This lid closes a toy quadcopter's body over its flight board and gives the user the power button.
Datum: ground z 0, nose −y, centreline x 0, in mm.
- It rests on the frame's rim: half-width 22.8 at z 33.2, leaning in 3°, y −74 to 61. The rim is about z 39 at the sides amidships and z 37 at the nose; its wall is about 1.1 thick there, with its inner face at x ±21.45 amidships.
- Screws of 1.7 come up from below at (±17.1, ±44) through posts that end at z 31.
- Power switch: top at z 41.2, at (0, −36.2), travel 0.25, force 1.6 N.
- Barometer: top at z 37.2, at (6.5, 13.5), under a foam disc 8 across and 2.5 thick that must be pressed about a quarter.
- Propellers pass outside the body; keep below z 50.
- Light knocks; 100,000 a year.

The cover is seen first and carries little, so it is a 1 mm ABS shell, moulded, with a crown at z 45.3. The screws come from below into four bosses, which leaves the outside free of heads.

A separate button would be one more piece to mould and fit. I cut a 0.7 mm slot round a 10.2 mm disc instead and leave it on a neck 4.8 mm wide, so the button is a tongue of the cover. A stem under it stops 0.3 mm above the switch; with the switch's travel the tongue bends 0.55 mm. A disc raised 0.25 mm lets the finger find it.

A hollow ring reaches down to z 39 and squeezes the foam by 28%. Four tabs sit inside the frame's wall and locate the edges. Each side facet has a long shallow recess, and the wall is thickened behind it so that it isn't cut thin.

CAD program (CadQuery, mm):

```python
"""Top cover."""

import math
import cadquery as cq

WALL = 1.15
THIN = 1.0
BIG_PILOT = 1.35
SPLIT = 33.2
HALF, NOSE_HALF, TAIL_HALF = 22.8, 16.8, 19.6  # half widths at the seam
NOSE_Y, WAIST_FRONT, WAIST_REAR, TAIL_Y = -74, -36, 30, 61
SIDE_LEAN = 3
CANOPY = [(-77, 37.4, 16.2, 36.0), (-65, 41.0, 16.6, 39.6), (-53, 43.4, 17.4, 41.8), (-40, 44.7, 18.2, 42.7), (-25, 45.2, 18.7, 43.1), (-8, 45.3, 18.7, 43.1),
          (9, 45.3, 18.7, 43.1), (26, 45.1, 18.6, 43.0), (40, 44.4, 18.0, 42.4), (52, 42.7, 17.0, 40.8), (64, 39.5, 16.0, 37.7)]
FACET = 40  # slope of the facets outside the creases
SCOOP_X, SCOOP_Z, SCOOP_FRONT, SCOOP_REAR = 18.5, 41, -23, 26  # long recess in each facet
BUTTON_Y, BUTTON_D, BUTTON_NECK, BUTTON_ROOT, BUTTON_SLOT = -34.7, 10.2, 4.8, -24.5, 0.7
BUTTON_FACE, BUTTON_PROUD = 8.4, 0.25  # a raised disc on the button
STEM_Y, STEM_GAP = -36.2, 0.3  # the button's stem, and its free travel to the switch
POST_X = 17.1
POST_Y = 44
POST_TOP = 31
COVER_POSTS = [(sx * POST_X, sy * POST_Y) for sy in (-1, 1) for sx in (1, -1)]
BOARD_T = 0.8
FLIGHT_Z = 35.4
BARO_AT = (6.5, 13.5)
SWITCH_H = 5
FOAM_H = 2.5
FOAM_SQUEEZE = 0.28
BARO_H = 1


def tan(degrees):
    return math.tan(math.radians(degrees))


def post(x, y, d, z0, z1, draft=0.6):
    """A round boss or core pin: d across at z0, narrowing toward z1."""
    high = abs(z1 - z0)
    return cq.Solid.makeCone(d / 2, d / 2 - high * tan(draft), high, cq.Vector(x, y, z0), cq.Vector(0, 0, z1 - z0))


def rib(x0, x1, y0, y1, z0, z1, draft=0.6):
    """A rib, pad or window: that rectangle at z0, narrowing toward z1."""
    plane = cq.Plane(origin=((x0 + x1) / 2, (y0 + y1) / 2, z0), xDir=(1, 0, 0), normal=(0, 0, z1 - z0))
    return cq.Workplane(plane).rect(x1 - x0, y1 - y0).extrude(abs(z1 - z0), taper=draft)


def body_plan(grow, nose, corner=1.5):
    """The body from above, grown sideways and at the tail, with its front at y = nose."""
    half, tail = HALF + grow, TAIL_Y + grow
    nose_half, tail_half = NOSE_HALF + grow, TAIL_HALF + grow
    side = [
        cq.Edge.makeTangentArc(cq.Vector(half, WAIST_FRONT, 0), cq.Vector(0, -1, 0), cq.Vector(nose_half, nose, 0)),
        cq.Edge.makeLine(cq.Vector(half, WAIST_FRONT, 0), cq.Vector(half, WAIST_REAR, 0)),
        cq.Edge.makeTangentArc(cq.Vector(half, WAIST_REAR, 0), cq.Vector(0, 1, 0), cq.Vector(tail_half, tail, 0)),
    ]
    front = cq.Edge.makeLine(cq.Vector(-nose_half, nose, 0), cq.Vector(nose_half, nose, 0))
    rear = cq.Edge.makeLine(cq.Vector(tail_half, tail, 0), cq.Vector(-tail_half, tail, 0))
    wire = cq.Wire.assembleEdges([front, *side, rear, *(e.mirror("YZ") for e in reversed(side))])
    plan = cq.Face.makeFromWires(wire)
    corners = [v for v in plan.Vertices() if v.Y < nose + 1 or v.Y > tail - 1]
    return plan.fillet2D(corner, corners).outerWire()


def canopy(drop=0.0, reach=9):
    """All that lies under the top surface, or under one a wall of that thickness further in."""
    sections = []
    for y, crown, x, z in CANOPY:
        x, z = x - drop / 3, z - drop
        rim = [cq.Vector(*p) for p in (
            (x, y, z), (x + reach, y, z - reach * tan(FACET)), (x + reach, y, 10),
            (-x - reach, y, 10), (-x - reach, y, z - reach * tan(FACET)), (-x, y, z))]
        arch = cq.Edge.makeThreePointArc(rim[-1], cq.Vector(0, y, crown - drop), rim[0])
        sections.append(cq.Wire.assembleEdges([arch, *(cq.Edge.makeLine(a, b) for a, b in zip(rim, rim[1:]))]))
    return cq.Solid.makeLoft(sections)


def upper_sides():
    lean = 14 * tan(SIDE_LEAN)
    return cq.Solid.makeLoft([
        body_plan(0, NOSE_Y).translate(cq.Vector(0, 0, SPLIT)),
        body_plan(-lean, NOSE_Y + lean / 2).translate(cq.Vector(0, 0, SPLIT + 14)),
    ], True)


def scoops():
    """The long recess in each facet of the top cover."""
    return rib(SCOOP_X - 0.3, HALF + 3, SCOOP_FRONT - 0.3, SCOOP_REAR + 0.3, SCOOP_Z + 4, SCOOP_Z, 4).mirror("YZ", union=True)


def button(grow, length):
    """The button and its neck, grown all round."""
    base = cq.Workplane("XY", origin=(0, BUTTON_Y, SCOOP_Z))
    neck = base.box(BUTTON_NECK + 2 * grow, length, 6, centered=(True, False, False))
    return base.circle(BUTTON_D / 2 + grow).extrude(6).union(neck)


def button_slot():
    length = BUTTON_ROOT - BUTTON_Y
    return button(BUTTON_SLOT, length).cut(button(0, length + 1))


cover = cq.Workplane(obj=upper_sides()).intersect(canopy()).cut(canopy(THIN))

# The wall is thickened behind each recess
backing = (
    cq.Workplane("XZ", origin=(0, SCOOP_REAR + WALL, 0))
    .polyline([(SCOOP_X - THIN, SCOOP_Z - THIN), (SCOOP_X + 2.7, SCOOP_Z - THIN), (SCOOP_X - 0.3, SCOOP_Z + 1.4), (SCOOP_X - THIN - 0.1, SCOOP_Z + 1.4)])
    .close()
    .extrude(SCOOP_REAR - SCOOP_FRONT + 2 * WALL)
    .mirror("YZ", union=True)
)
cover = cover.union(backing).cut(scoops())

# The button is a tongue of the cover; its stem reaches down to the switch
cover = (
    cover
    .union(post(0, STEM_Y, 2.2, CANOPY[3][1] - 0.5, FLIGHT_Z + BOARD_T + SWITCH_H + STEM_GAP))
    .union(cq.Workplane(obj=post(0, BUTTON_Y, BUTTON_FACE, CANOPY[3][1] + 2, CANOPY[3][1] - 0.45, -1)).intersect(canopy(-BUTTON_PROUD)))
    .cut(button_slot())
)

# Screw bosses
mid_wall = canopy(THIN / 2)
for x, y in COVER_POSTS:
    cover = cover.union(cq.Workplane(obj=post(x, y, 3.8, 44, POST_TOP)).intersect(mid_wall))
for x, y in COVER_POSTS:
    cover = cover.cut(post(x, y, BIG_PILOT + 0.05, POST_TOP, POST_TOP + 9.5))

# A ring that presses the foam onto the barometer
ring_z = FLIGHT_Z + BOARD_T + BARO_H + FOAM_H * (1 - FOAM_SQUEEZE)
ring = (
    cq.Workplane(obj=post(*BARO_AT, 4.4, CANOPY[6][1], ring_z))
    .cut(post(*BARO_AT, 2.1, ring_z, CANOPY[6][1]))
    .intersect(mid_wall)
)
cover = cover.union(ring)

# Tabs that locate the cover inside the frame's wall
for y in (-12, 14):
    tab = rib(HALF - 2.55, HALF - 1.5, y - 4, y + 4, 41, 37).intersect(mid_wall)
    cover = cover.union(tab).union(tab.mirror("YZ"))

result = cover
```
